The two roller arms of a harvester head are squeezed together by one cylinder lying between them. Each arm has a fork for it, and we need the outer cheek of these forks: four a head, 1,200 a year, one shape for all.

The arm's hub is cast steel, 80 mm outside. The cylinder's pin, 30 mm in diameter, runs parallel to the hub 112 mm from its axis. On the left arm two cheeks stand 36 mm apart, and the pin has 68.5 mm between its head and its ring. On the right arm the same cheeks stand further apart, with another lever between them.

The cylinder pushes with 39 kN, so count on 20 kN per cheek, at every stem. Bark and mud reach it.

One cheek that can be turned either way serves all four places: plain S355 plate, 15 mm thick, cut by laser, with a block at its root that always looks out of the fork. Its two sides differ by only 2 mm at the root, and it clears the cylinder either way round. At the pin, two of them with the 36 mm gap take 66 of the 68.5 mm.

The pin bears with 20,000 / (30 × 15) = 44 MPa. A 30 mm radius round it leaves 15 mm of steel outside the finished bore.

The sides run straight from that eye to the hub, and the root is cut to 80.4 mm so that it drops over the casting with 0.2 mm of room all round, if the hub is true to size. A raw casting can be a millimetre or more out, so the root is ground to suit where it binds. It meets the hub over about 81 degrees, a seam of about 57 mm on each face. The root's corners lie 81.5 mm from the pin, so the moment there is 20 × 0.0815 = 1.6 kNm. On the plain cheek's root of 52 × 15 mm that would be 240 MPa, even if it is welded right through. The plate would bear that, but a weld loaded so at every stem cracks after some 50,000 stems.

So the root has a block 20 mm thick, of the same S355 and the same outline, welded on the cheek's outer face from the hub to 85 mm from the hub's axis. Its edges are bevelled and welded flush, which leaves about 8 mm to the pin's head and ring. With cheek and block both welded right through to the hub, the root is 35 mm thick and the stress about 100 MPa, good for over 600,000 stems. At the block's end the cheek alone bends with 65 MPa, so the seam there outlasts the root's.

The roller motors' hoses run close under the lower cheeks, where the block would rub on them, so they must be led round it, clear at every angle of the arms. I ask that of the hoses' designer: the block reaches 20 mm below the cheek, and each motor's upper hose leaves straight toward it from only 50 to 60 mm away, so it needs a bent hose end.

Welding tilts thin cheeks a little, so each fork is reamed in line afterwards. A bore cut at its finished 30 mm would leave the reamer nothing to take, so the laser cuts it at 28 mm, and the welded fork is then bored and reamed in line to 30 H7, with a lead-in of 0.5 mm where the pin enters. The lever between the right arm's cheeks is bored along with them, so I ask its designer for the same 28 mm.

CAD program (CadQuery, mm):

```python
"""Grip lever."""

import math
import cadquery as cq

LUG_T = 15
GAP = 0.2  # a side, where one welded piece sits in or round another
HUB_R = 40
EYE_R = 28
EYE_PILOT = 28  # the welded fork is bored and reamed in line to 30 H7
GRIP_LEVER = 112
BLOCK_T, BLOCK_END = 20, 85  # stiffens the root; its end, from the hub's axis, stays clear of the pin's head and ring


def polar(r, angle, about=(0, 0)):
    return about[0] + r * math.cos(math.radians(angle)), about[1] + r * math.sin(math.radians(angle))


def tangent_point(point, centre, r, side):
    """Where the line from a point touches a circle; side 1 is counterclockwise of the point, -1 clockwise."""
    dx, dy = point[0] - centre[0], point[1] - centre[1]
    angle = math.atan2(dy, dx) + side * math.acos(r / math.hypot(dx, dy))
    return polar(r, math.degrees(angle), centre)


t = LUG_T
eye = (GRIP_LEVER, 0)
eye_r = EYE_R + 2
lower, upper = polar(HUB_R - 1, -44), polar(HUB_R - 1, 40)

# Cheek and block, drawn as welded; the block looks out of the fork
cheek = (
    cq.Workplane("XY")
    .moveTo(*lower)
    .lineTo(*tangent_point(lower, eye, eye_r, 1))
    .threePointArc((GRIP_LEVER + eye_r, 0), tangent_point(upper, eye, eye_r, -1))
    .lineTo(*upper)
    .close()
    .extrude(t + BLOCK_T)
    .cut(
        cq.Workplane("XY")
        .box(100, 100, BLOCK_T, centered=(False, True, False))
        .translate((BLOCK_END, 0, t))
    )
    .pushPoints([(0, 0)])
    .circle(HUB_R + GAP)
    .extrude(t + BLOCK_T, combine="cut")
    .pushPoints([eye])
    .circle(EYE_PILOT / 2)
    .extrude(t + BLOCK_T, combine="cut")
)

result = cheek
```
